This base carries a 35 kg laboratory cabinet plus 2 kg of samples, and houses its mains parts. Datum: bench z = 0, centre line x = 0, y rearward from the cabinet's front seam, mm.

Four 20 high feet take M6 screws at x = ±170, y = 19 and 260. A flat deck lies on top at z = 92, held by M4 screws at x = ±177, y = 40 and 250; the cabinet's side walls stand on it between x = 168 and 197.2.

From behind slides an electronics shelf, 352 wide, occupying z = 28 to 81; its front lip, at y = 56, reaches down and stands on the base's floor. Its panel lies at y = 286.2 with M4 screws at x = ±190, z = 40 and 82. Bench anchor straps screw underneath at x = ±190, y = 69. An M4 earth stud goes on the left side at y = 240, z = 60. The 25 W supply inside needs air. Stay within x = ±220. 1,500 a year.

The feet share only 37 x 9.81 = 363 N, so stiffness comes from folding, not thickness. One blank of 1.21 mm DC01 is laser cut, bent into an open pan and powder coated.

The floor lies at z = 20 on the feet, and walls rise 72 mm to the deck. The two side walls turn inward at the top as lips 37 mm wide. They reach from x = 205 to 168, so the cabinet's walls stand directly above them and the deck isn't bent.

The rear wall has a 356 x 56 opening, 2 mm wider than the shelf at each side and high enough for its parts. The shelf goes in raised by 8, so that its lip clears the opening's lower edge at z = 28, and is set down 40 short of home. Only the mains inlet in its panel reaches z = 81, and that enters last; the other parts stay below 58, or 66 when raised, under the opening's top at 84. Metal remains round it for the panel's screws. Eleven slots, 4 x 30, let air in through the floor. The front corners are cut off by 35 x 18.

All threads are on pressed-in nuts and one pressed-in stud, since 1.21 mm is too thin to tap. Long cut edges that a hand meets are broken by 0.3 mm.

The part in build123d (millimetres):

```python
"""Plinth."""

from build123d import *

CUT = Mode.SUBTRACT
T = 1.21
BEND = 2 * T
BREAK = 0.3  # brushed off the edges of panels that a hand meets and that are too large to tumble
SHORT_EDGE = 20  # shorter edges, at the bends' ends, are brushed too but drawn square
FOOT_H, PLINTH_W, PLINTH_FRONT, PLINTH_CHAMFER, PLINTH_TOP, LEDGE = 20, 205, 4, (35, 18), 92, 168
DEEP = 285
REAR = DEEP + T
SHELF_W, SHELF_Y, SHELF_Z = 176, 56, FOOT_H + 8


def box(x0, x1, y0, y1, r=0):
    return [(x0, y0, r), (x1, y0, r), (x1, y1, r), (x0, y1, r)]


def outline(points, grow=0):
    """A face through corners (x, y, radius); a point without a radius is the middle of an arc."""
    if sum(p[0] * q[1] - p[1] * q[0] for p, q in zip(points, points[1:] + points[:1])) < 0:
        points = points[:1] + points[:0:-1]
    ring = points + points[:1]
    wire = Wire([Edge.make_line(p[:2], q[:2]) if len(q) == 3 else Edge.make_three_point_arc(p[:2], q, ring[k + 2][:2])
                 for k, (p, q) in enumerate(zip(ring, ring[1:])) if len(p) == 3])
    face = Face(wire.offset_2d(grow, Kind.INTERSECTION) if grow else wire)
    for x, y, r in (p for p in points if len(p) == 3 and p[2]):
        face = face.fillet_2d(r + grow, [face.vertices().sort_by_distance((x, y, 0))[0]])
    return face


def slab(points, z0, z1, plane=Plane.XY, grow=0):
    return Solid.extrude(plane.offset(z0) * outline(points, grow), plane.z_dir * (z1 - z0))


def holes(places, d, long=16):
    return [p * Solid.make_cylinder(d / 2, long, Plane.XY.offset(-long / 2)) for p in places]


def strip(path, z0, z1, plane, t=T):
    """Sheet bent along a path, with the metal on its left, from z0 to z1 across."""
    ways = [(Vector(q) - Vector(p)).normalized() for p, q in zip(path, path[1:])]
    near, far = [], []
    for p, a, b in zip(path, ways[:1] + ways, ways + ways[-1:]):
        turn, out = a.cross(b).Z, Vector(p) + Vector(0, 0, 1).cross(a + b) * t / (1 + a.dot(b))
        near.append((*p, 0 if a is b else 2 * t if turn > 0 else t))
        far.append((out.X, out.Y, 0 if a is b else t if turn > 0 else 2 * t))
    return slab(near + far[::-1], z0, z1, plane)


def pan(corners, walls, plane):
    """A floor within corners, anticlockwise, with a wall (high, lip turned in) bent up from each side that has one."""
    ways = [(Vector(q) - Vector(p)).normalized() for p, q in zip(corners, corners[1:] + corners[:1])]
    inward = [Vector(0, 0, 1).cross(w) for w in ways]
    inner = [Vector(p) + (inward[k - 1] + inward[k]) * BEND / (1 + ways[k - 1].dot(ways[k])) for k, p in enumerate(corners)]
    out = [slab([(p.X, p.Y, 0) for p in inner], 0, T)]
    reliefs = [0.6 * bool(walls[k - 1] and wall) for k, wall in enumerate(walls)] * 2
    for k, (p, q, wall) in enumerate(zip(inner, inner[1:] + inner[:1], walls)):
        if wall:
            path = [(BEND - wall[1], wall[0])] * bool(wall[1]) + [(BEND, wall[0]), (BEND, 0), (-1, 0)]
            out.append(strip([(-u, v) for u, v in path], reliefs[k], (q - p).length - reliefs[k + 1], Plane(p, x_dir=inward[k], z_dir=ways[k])))
    return plane * out[0].fuse(*out[1:])


def sheet(parts, *cuts):
    """One blank: its panels and flanges, less the openings and holes."""
    with BuildPart() as part:
        add(parts)
        for cut in cuts:
            add(cut, mode=CUT)
    return part.part


def broken(blank, edge, t=T):
    """A blank with its cut edges broken on both sides; an edge of 0 leaves it as it is cut."""
    rim = [e for face in blank.faces() if any(abs(e.length - t) < 0.001 for e in face.edges()) for e in face.edges()]
    return blank.chamfer(edge, None, [e for e in rim if rim.count(e) == 1 and e.length > SHORT_EDGE]) if edge else blank


def seats(host):
    """The holes of what is pressed into a piece.

    PLACES as listed here lacks the plinth's nuts and stud: add them, at the brief's screws and stud, or this stops with a KeyError.
    """
    return [hole for name, (where, d) in PRESSED_IN.items() if where == host for hole in holes(PLACES[name], d, 8)]


P = PLACES = {name: [Pos()] for name in ("Plinth", "Socket panel", "Deck", "Front plate", "Right wall", "Left wall", "Roof", "Back plate", "Slider guide", "Mast", "Camera arm",
                                         "Camera channel", "Door plate", "Tray", "Drawer plate", "Cover", "Reflector", "UV glass", "Glass frame", "Glass pad", "Glass joint",
                                         "Sill rail", "Jamb plate", "Stay", "Stay bracket", "Front bead", "Rear bead", "Floor bead")}
PRESSED_IN = {  # the piece that each is pressed into, and its hole
    "Foot nut": ("Plinth", 8.7), "Plinth nut": ("Plinth", 5.4), "Earth stud": ("Plinth", 4), "Board standoff": ("Socket panel", 4.2), "Inlet nut": ("Socket panel", 4.2),
    "Shelf nut": ("Socket panel", 5.4), "Shelf mount": ("Socket panel", 5.4), "Panel stud": ("Socket panel", 4), "Clip standoff": ("Deck", 7.1), "Deck stud": ("Deck", 4),
    "Front nut": ("Front plate", 5.4), "Wall nut": ("Wall", 5.4), "Switch standoff": ("Right wall", 4.2), "Wall mount": ("Right wall", 5.4), "Roof nut": ("Roof", 5.4),
    "Back nut": ("Back plate", 5.4), "Back mount": ("Back plate", 5.4), "Mast nut": ("Mast", 5.4), "Knob nut": ("Camera arm", 8.7), "Guide stud": ("Camera arm", 6),
    "Door nut": ("Door plate", 4.2), "Stay stud": ("Stay", 4), "Drawer nut": ("Drawer plate", 4.2),
    "Tray nut": ("Tray", 5.4), "Cut-out nut": ("Tray", 4.2), "Tray mount": ("Tray", 5.4), "Reflector standoff": ("Tray", 7.1), "Tray stud": ("Tray", 4)}
edge = BREAK

w, (cx, cy), high = PLINTH_W, PLINTH_CHAMFER, PLINTH_TOP - FOOT_H
corners = [(cx - w, PLINTH_FRONT), (w - cx, PLINTH_FRONT), (w, PLINTH_FRONT + cy), (w, REAR), (-w, REAR), (-w, PLINTH_FRONT + cy)]
plain, lipped = (high, 0), (high, w - LEDGE)
vents = [slab(box(x - 2, x + 2, SHELF_Y - 36, SHELF_Y - 6, 1.9), FOOT_H, FOOT_H + T) for x in range(30, 131, 10)]
blank = sheet(pan(corners, [plain, plain, lipped, plain, lipped, plain], Plane.XY.offset(FOOT_H)),
              slab(box(-SHELF_W - 2, SHELF_W + 2, SHELF_Z, PLINTH_TOP - 8, 1.5), -REAR, -DEEP, Plane.XZ), vents)

result = sheet(broken(blank, edge), seats("Plinth"))
```
